Both antennas at a drone's tail need one holder, 1,000 a year. It has to go on and off without screws of its own into the frame. Available are two round posts, 5 mm thick and 48 mm apart, standing 25 mm high between floor and roof. Datum: the floor, midway between the posts.

The video antenna is 167 mm long and screws onto an SMA socket with a 17 × 7 mm flange and two 2.2 mm tapping screws 12.2 mm apart. It should lean 30 degrees aft. The roof is hollowed there to a 28 mm radius about a point 23 mm aft.

The control antenna is a rubber-covered rod lying across the tail: 146 mm long and 2 mm thick, with a middle piece 6 mm thick and 18 mm long. Both cables come from the front. It must survive vibration and rough landings.

Two upright sleeves, a leaning shelf and spring clips in one piece would need a mould with several slides. At 1,000 a year I print it in PA12 powder, which needs no supports and is tough enough for clips.

The sleeves have a 5.3 mm bore and slide over the posts. They are as tall as the gap, so floor and roof hold them; a print that comes out tall must be dressed before the roof seats. A 3 mm web joins them.

The shelf leans 30 degrees and is 6 mm thick, with 1.7 mm pilot holes for the tapping screws and a hole for the socket's cable. It sits 4.5 mm aft and 20 mm up, under the roof's hollow.

Two clips with 5.3 mm mouths snap over the rod's 6 mm middle. Outside them, each half lies on a saddle with slots for a cable tie, so vibration can't work it loose. An opening between the clips passes the cables.

The part in CadQuery (millimetres):

```python
"""Antenna mount. Slides over the two tail standoffs."""

import math

import cadquery as cq

INSIDE_H = 25
END_POST = (24, 167)
TIE_W = 2.5
TIE_T = 1
RUBBER_GRIP = 0.4
MOUNT_SLEEVE_D, MOUNT_BORE, MOUNT_WEB = 9, 5.3, (1.5, 4.5)
SHELF_AT, SHELF, ANTENNA_LEAN = (4.5, 20), (20, 9, 6), 30  # from the tail standoffs' feet
SMA_SCREWS = 12.2
DIPOLE_AT = (10, 10.3)
DIPOLE_D = 2
DIPOLE_HUB = (6, 18)
CLIP_WALL, CLIP_MOUTH, CLIP_W, CLIP_X = 1.2, 5.3, 5, 6.5
SADDLE_X, SADDLE_H = 14, 3  # a cable tie holds each half of the dipole on a saddle
SADDLE_Y = DIPOLE_AT[0] + (DIPOLE_D - RUBBER_GRIP - SADDLE_H) / 2


def pair(x, y):
    return [(x, y), (-x, y)]


lean = math.radians(ANTENNA_LEAN)
SHELF_PLACE = cq.Plane(
    origin=(0, *SHELF_AT), xDir=(1, 0, 0), normal=(0, math.sin(lean), math.cos(lean))
)

hub = DIPOLE_HUB[0] / 2
mount = (
    cq.Workplane("XY")
    .moveTo(0, sum(MOUNT_WEB) / 2)
    .rect(2 * END_POST[0] - 2, MOUNT_WEB[1] - MOUNT_WEB[0])
    .extrude(INSIDE_H)
    .pushPoints(pair(END_POST[0], 0))
    .circle(MOUNT_SLEEVE_D / 2)
    .extrude(INSIDE_H)
    .pushPoints(pair(END_POST[0], 0))
    .circle(MOUNT_BORE / 2)
    .cutBlind(INSIDE_H)
)

# the socket's shelf, and room above it
room = cq.Workplane(SHELF_PLACE).rect(SHELF[0], 3 * SHELF[1]).extrude(2 * SHELF[2])
shelf = cq.Workplane(SHELF_PLACE).rect(SHELF[0], SHELF[1]).extrude(-SHELF[2])
mount = mount.cut(room).union(shelf)

for x, _ in pair(CLIP_X, 0):  # clips for the dipole, open aft
    clip = (
        cq.Workplane("YZ", origin=(x - CLIP_W / 2, *DIPOLE_AT))
        .circle(hub + CLIP_WALL)
        .extrude(CLIP_W)
        .moveTo((MOUNT_WEB[0] - DIPOLE_AT[0]) / 2, 0)
        .rect(DIPOLE_AT[0] - MOUNT_WEB[0], hub)
        .extrude(CLIP_W)
        .moveTo(0, 0)
        .circle(hub - RUBBER_GRIP / 2)
        .cutBlind(CLIP_W)
        .polyline([
            (0, -CLIP_MOUTH / 2),
            (2, -CLIP_MOUTH / 2),
            (5, -hub - CLIP_WALL),
            (5, hub + CLIP_WALL),
            (2, CLIP_MOUTH / 2),
            (0, CLIP_MOUTH / 2),
        ])
        .close()
        .cutBlind(CLIP_W)
    )
    mount = mount.union(clip)

for x, _ in pair(SADDLE_X, 0):  # saddles for its two halves, with a slot for the tie above and below
    saddle = (
        cq.Workplane("YZ", origin=(x - CLIP_W / 2, *DIPOLE_AT))
        .moveTo((SADDLE_Y + MOUNT_WEB[0]) / 2 - DIPOLE_AT[0], 0)
        .rect(SADDLE_Y - MOUNT_WEB[0], SADDLE_H)
        .extrude(CLIP_W)
        .moveTo(0, 0)
        .circle(DIPOLE_D / 2)
        .cutBlind(CLIP_W)
    )
    slot_z = (SADDLE_H + TIE_T + 0.5) / 2
    slots = (
        cq.Workplane("XZ")
        .pushPoints([(x, DIPOLE_AT[1] - slot_z), (x, DIPOLE_AT[1] + slot_z)])
        .rect(TIE_W + 0.7, TIE_T + 0.5)
        .extrude(-MOUNT_WEB[1])
    )
    mount = mount.union(saddle).cut(slots)

# both coaxial leads pass here
leads = (
    cq.Workplane("XZ")
    .moveTo(0, DIPOLE_AT[1] - 1)
    .rect(2 * CLIP_X - CLIP_W - 0.4, 9)
    .extrude(-MOUNT_WEB[1] - 0.1)
    .edges("|Y")
    .fillet(2)
)
mount = mount.cut(leads)

socket = cq.Workplane(SHELF_PLACE).circle(2.3).extrude(-2 * SHELF[2])
screws = (
    cq.Workplane(SHELF_PLACE)
    .pushPoints(pair(SMA_SCREWS / 2, 0))
    .circle(0.85)
    .extrude(-SHELF[2] - 0.5)
)
mount = mount.cut(socket).cut(screws)

result = mount
```
